This is the fixed body of a pin-tumbler cylinder. Datum: the cylinder's axis, z = 0 at its face.

It drops into a 24 mm seat, 17 mm deep, with a shoulder at the bottom. A 3 mm dowel holds it there, crossing 10.5 mm from the axis at z = −12.7, on the side away from the pins and turned 20° about the axis, clockwise as seen from the face. Inside turns a core 9.95 mm across, with a head 13.3 mm across and 1.2 mm thick, flush with the face. A clip behind the body retains it.

Five pin stacks lie in a row at z = −3, −6, −9, −12 and −15. Their 2.45 mm driver pins and 2.3 mm springs end 11 mm from the axis, under a strip 0.3 mm thick, 5.3 mm wide and 15.5 mm long with round ends. The cylinder must hold together before it is fitted. The key may be turned with 1 N·m. We need 100,000 a year.

Close bores, small drillings and a surface that a turning core won't gall suggest free-cutting brass, C360. It is turned from bar, with face and bore in one chucking so that they run true.

The outside is 23.95 mm, a sliding fit in the seat. The bore is 10 mm, which gives the core 0.05 mm of play, and a 13.5 mm recess takes its head.

The five chambers are 2.6 mm, slightly wider than the pins, so that the core's end float can't jam a driver. They are drilled from outside and open onto a flat 11 mm from the axis. That flat is the floor of a 45° dovetail, 6 mm wide and open at the back. The strip slides in under its lips and shuts in pins and springs, so the cylinder is a unit before it is fitted.

On the other side a slot 3.2 mm wide takes the dowel. It is turned 20° to match and leaves 3.9 mm of brass outside the bore.

The part in FreeCAD (millimetres):

```python
"""Shell."""

import FreeCAD as App
import Part
from FreeCAD import Vector

lock_z = 28
pin_d = 3
pin_play = 0.2
pin_off = 10.5
pin_z = 15.3
pin_turn = 20
shell_d, shell_l, core_d, head_d, head_l, running = 24, 17, 10, 13.5, 1.2, 0.05  # all behind the face
chamber_first = 3
chamber_pitch = 3
upper_chamber_d = 2.6  # wider in the shell, for the core's end float
cap_x = 11
dovetail_d, dovetail_to = 6, -4  # the cap slides in under the lips of a 45 degree dovetail
dovetail_h = 1.5
code = (1, 3, 2, 0, 1)
chambers = [-chamber_first - k * chamber_pitch for k in range(len(code))]


def polygon(points):
    """A flat face within the closed outline."""
    return Part.Face(Part.makePolygon(points + points[:1]))


def turned(outline):
    """A round piece from its half section in the XZ plane."""
    section = polygon([Vector(x, 0, z) for x, z in outline])
    return section.revolve(Vector(0, 0, 0), Vector(0, 0, 1), 360)


r = (shell_d - running) / 2
shell = turned([
    (head_d / 2, 0),
    (head_d / 2, -head_l),
    (core_d / 2, -head_l),
    (core_d / 2, -shell_l),
    (r - 0.5, -shell_l),
    (r, 0.5 - shell_l),
    (r, -0.8),
    (r - 0.8, 0),
])

drills = [
    Part.makeCylinder(upper_chamber_d / 2, shell_d, Vector(shell_d, 0, z), Vector(-1, 0, 0))
    for z in chambers
]

# the dovetail runs out of the back and has a round end towards the face
wide = dovetail_d / 2
narrow = wide - dovetail_h
run = polygon([
    Vector(cap_x, -wide, dovetail_to),
    Vector(cap_x, wide, dovetail_to),
    Vector(cap_x + dovetail_h, narrow, dovetail_to),
    Vector(cap_x + dovetail_h, -narrow, dovetail_to),
]).extrude(Vector(0, 0, -shell_l))
round_end = polygon([
    Vector(cap_x, 0, dovetail_to),
    Vector(cap_x, wide, dovetail_to),
    Vector(cap_x + dovetail_h, narrow, dovetail_to),
    Vector(cap_x + dovetail_h, 0, dovetail_to),
]).revolve(Vector(cap_x, 0, dovetail_to), Vector(1, 0, 0), 180)
dovetail = run.fuse(round_end).removeSplitter()

pin_slot = Part.makeBox(
    shell_d,
    shell_d,
    pin_d + pin_play,
    Vector(
        (pin_d + pin_play) / 2 - pin_off - shell_d,
        -shell_d / 2,
        pin_z - lock_z - (pin_d + pin_play) / 2,
    ),
)
pin_slot.rotate(Vector(0, 0, 0), Vector(0, 0, 1), -pin_turn)

result = shell.cut(drills).cut(dovetail).cut(pin_slot).removeSplitter()
Part.show(result)
```
